Inside an exoskeleton's calf pad, metal fasteners stand toward the wearer's leg. This layer must keep the leg off them and soften the contact. A cloth liner will cover it.

Datum: the middle of the pad's flat side.

- Pad's inner face: a flat 24 mm wide, then arcs of 45 mm radius front and rear.
- Four rivet ends on 12 mm washers, 38 degrees round each arc and 20 mm above and below the datum. They stand 3.4 mm off the pad.
- Two screw heads in 11 mm holes of the pad, on the flat's middle line, 20 mm above and below the datum. They lie below its surface.
- The area to cushion is the part with a stiff shell behind it: 70 mm high, 55 degrees round each arc.
- The leg presses here at every step. Ten a year.

The rivet ends set the thickness. Foam of 5 mm stands 1.6 mm higher than they do, so the leg meets foam first. Squeezed by those 1.6 mm, a third of its thickness, it lets the leg down onto the rivets through the liner. Soft upholstery foam gives that far at about 5 kPa, which is under 30 N on the cushion's 53 cm² as the leg presses it squarely. So the sheet must be firm closed-cell foam that takes at least 100 kPa at 30% squeeze, or some 500 N pressed squarely.

Firm foam alone is not enough. The knee's drive pushes the leg forward and back, onto one arc, where the cushion meets the push with only 9.5 cm²; 100 kPa hold under 100 N there. The drive's peak of 85 N m, 170 mm above the datum, comes to 500 N if the pad takes it alone, and then the leg does reach the rivets. So their ends must be sunk into the pad: each rivet, 3.5 mm shorter, clamps only the outer 1.5 mm of the pad's 5 mm, in a 14 mm hole through the rest. Washer and end then reach 4.9 mm, just below the pad's inner face.

Foam laid straight over the rivets would be squeezed thin there and leave hard spots. So each rivet has its own opening, about 14 × 14 mm, which clears the 12 mm washer by 1 mm all round. Two round openings of 14 mm lie over the screws.

The cushion covers just the stiff area, 70 mm high and 55 degrees round each arc. Beyond it the pad can give by itself. About 5 mm of foam is left between the rivet openings and the ends, and 8 mm above and below, enough to sew through.

A laser cuts outline and openings in one pass from flat sheet, and the foam bends into the pad when it is sewn in.

The model, in CadQuery:

```python
"""Calf cushion. The origin is on the outer face of the pad's flat side, 5 mm from the cushion; x points away from the leg, z up."""

from math import copysign, cos, degrees, radians, sin
import cadquery as cq

STEP = 20
PAD_T = 5
CUFF_FLAT = 24
CALF_R = 50
BACKING_H = 70
BACKING_WRAP = 55
RIVET_WRAP = 38
CUSHION_T = 5
RELIEF = 14
BOTH = (1, -1)


def polar(radius, angle):
    return radius * cos(radians(angle)), radius * sin(radians(angle))


def round_cuff(radius, lift, thickness):
    """The plan of a layer that lies lift outside a cuff; the cuff's flat side is at x = 0."""
    inner = 2 * (radius + lift)
    outer = inner + 2 * thickness
    return (
        cq.Workplane("XY", origin=(-radius, 0, 0))
        .slot2D(CUFF_FLAT + outer, outer, 90)
        .slot2D(CUFF_FLAT + inner, inner, 90)
    )


def on_cuff(radius, angle, reach):
    """The point at that angle round a cuff from its flat side, and that far from the arc's centre."""
    x, y = polar(reach, angle)
    return x - radius, y + copysign(CUFF_FLAT / 2, angle)


def cuff_sector(radius, lift, thickness):
    """A layer that reaches as far round a cuff as its backing."""
    sector = (
        cq.Workplane("XY")
        .polyline([on_cuff(radius, a * BACKING_WRAP, k * radius) for a, k in ((-1, 0), (-1, 2), (1, 2), (1, 0))])
        .close()
        .extrude(BACKING_H / 2, both=True)
    )
    return round_cuff(radius, lift, thickness).extrude(BACKING_H / 2, both=True).intersect(sector)


radius = CALF_R

half = degrees(RELIEF / 2 / (radius - PAD_T - CUSHION_T))
foam = cuff_sector(radius, -PAD_T - CUSHION_T, CUSHION_T).cut(
    cq.Workplane("YZ")
    .pushPoints([(0, s * STEP) for s in BOTH])
    .circle(RELIEF / 2)
    .extrude(-(PAD_T + CUSHION_T))
)
for z in (STEP, -STEP):
    for s in BOTH:
        foam = foam.cut(
            cq.Workplane("XY", origin=(0, 0, z))
            .polyline([on_cuff(radius, s * RIVET_WRAP + a * half, k * radius) for a, k in ((0, 0), (-1, 1), (1, 1))])
            .close()
            .extrude(RELIEF / 2, both=True)
        )

result = foam
```
